The sides of a pool robot's filter basket are open windows. This part covers one of them and holds back the dirt while water flows outward through it.

- Window, measured in the wall's plane from the basket's underside: from 7 mm up to 144 mm; 66 mm wide at the foot and 85 mm at the top, with a 5 mm bar across it at 86 mm.
- Flat wall round it, inside: 5 mm to the rounded corners on both sides, 5 mm down to the basket's floor.
- The basket is moulded polypropylene.
- Grit of 0.15 mm must stay inside.
- Clogged, it sees up to 0.1 bar.
- It is hosed clean after every cycle, in chlorinated water.
- Both sides of the basket have the same window, mirrored. 120,000 a year.

Polypropylene filter cloth of 100 micron holds the 0.15 mm grit and can be welded to a basket of the same plastic. It is 0.3 mm thick.

It belongs on the inside of the wall. The water flows outward, so even 0.1 bar on a clogged cloth presses it against the frame and the bar and does not peel it off.

The outline is the window plus 4 mm all round: 145 mm high, 73 mm wide at the foot and 94 mm at the top. The wall is flat for 5 mm, so 4 mm uses nearly all of it for the joint and still leaves 1 mm to the corner rounds and the floor, where the cloth would lift.

The flat piece can be turned over, so one steel-rule die serves both sides.

The model, in FreeCAD:

```python
"""Side mesh, drawn flat: the origin is the front corner of its foot, x runs back along the foot and y up the wall.
The heights below are the robot's, in which the basket's underside lies at 56."""

import FreeCAD as App
import Part
from FreeCAD import Vector

BASKET_WALL, BASKET_Z = 2, (56, 246)
BASKET_FLOOR, BASKET_RIM = (86, -72, 17), (89.5, -94.5, 21)
MESH_Z = (84, 200)
SIDE_MESH_FOOT = 63
MESH_T = 0.3
MESH_LAP = 4


def basket_size(z, inset=0.0):
    """Half width, front and back of the basket at a height."""
    t = (z - BASKET_Z[0]) / (BASKET_Z[1] - BASKET_Z[0])
    half, front, back = (a + (b - a) * t for a, b in zip(BASKET_FLOOR, BASKET_RIM))
    return half - inset, front + inset, back - inset


BASKET_POST = 12


def side_window(lap=0.0):
    """The corners (y, z) of the opening in a side of the basket."""
    z0, z1 = SIDE_MESH_FOOT - lap, MESH_Z[1] + lap
    post = BASKET_POST - lap
    return [(basket_size(z0)[1] + post, z0), (basket_size(z0)[2] - post, z0), (basket_size(z1)[2] - post, z1), (basket_size(z1)[1] + post, z1)]


def mesh_plane(corners):
    """The plane of a mesh panel from three corners of the wall's inner face; z points into the basket."""
    a, b, c = corners
    x_dir = (b - a).normalize()
    normal = x_dir.cross(c - a).normalize()
    return App.Placement(a, App.Rotation(x_dir, normal.cross(x_dir), normal, "XZY"))


def side_mesh_corners(side):
    return [Vector(side * basket_size(z, BASKET_WALL)[0], y, z) for y, z in side_window(MESH_LAP)]


def side_mesh_outline():
    corners = side_mesh_corners(-1)
    to_local = mesh_plane(corners[:3]).inverse()
    points = [to_local.multVec(corner) for corner in corners]
    return [Vector(p.x, p.y, 0) for p in points]


def make_side_mesh():
    outline = side_mesh_outline()
    face = Part.Face(Part.makePolygon(outline + outline[:1]))
    return face.extrude(Vector(0, 0, MESH_T))


result = make_side_mesh()
Part.show(result)
```
